- Job: bridge the gap between a centrifuge's cooled bowl and the deck round it, and seal against the lid.
- Datum: bowl axis; z 0 is the deck's top.
- Bowl wall: radius 215 to 216 mm, its upper edge at z −6.
- Deck: 4 mm steel with a hole of 219 mm radius.
- Lid: its underside is flat from a radius of 217 mm outward and lies at z 7 when shut. Locks draw it down, but a hand must first bring it close, so the seal has to be soft.
- Spills on the rim should run into the bowl, not between bowl and deck.
- Room: radius 205 to 227.7 mm; the rotor lifts out inside. Outside, the front panel's 2 mm flange lies on the deck, its straight edge 227.7 mm from the axis at the nearest; screw heads stand farther out.
- −20 to +40 °C, frost, 70% ethanol. It must come off by hand for cleaning. One per machine, 600 a year.

Cold, water and ethanol suit EPDM, and one moulded ring can do all three jobs. It has no metal core, so it stretches off its mould over the small undercuts, and on and off the machine the same way.

Below, a slot takes the bowl's edge. It is 1.1 mm wide at its root and 0.5 mm at its mouth, so it grips the 1 mm wall. Beside it a neck of 219 mm radius fills the deck's hole, with a barb that reaches 1.5 mm under the deck and a flange that lies on top out to 227 mm.

The seal itself is a leaning lip, 0.6 mm thick at its tip, standing to z 8.6. The lid at z 7 bends it by 1.6 mm. A solid bead would have to be squashed by that much; a lip only folds, with far less force. Inside the lip the top face ends in a slope down to the bowl, so liquid there runs inward.

CAD program (OpenSCAD, mm):

```openscad
// Rim gasket.

$fn = 360;

BOWL_R = 215;

GASKET = [[-3, -12], [0, -12], [0, -5.2], [1.1, -5.2], [0.5, -12], [4, -12], [4, -7], [5.5, -4], [4, -4], [4, 0],
          [12, 0], [12, 2.5], [7.2, 8.6], [6.6, 8.6], [9.2, 4], [7.7, 2.5], [3, 2.5], [-3, -4]];

rotate_extrude()
    translate([BOWL_R, 0])
        polygon(GASKET);
```
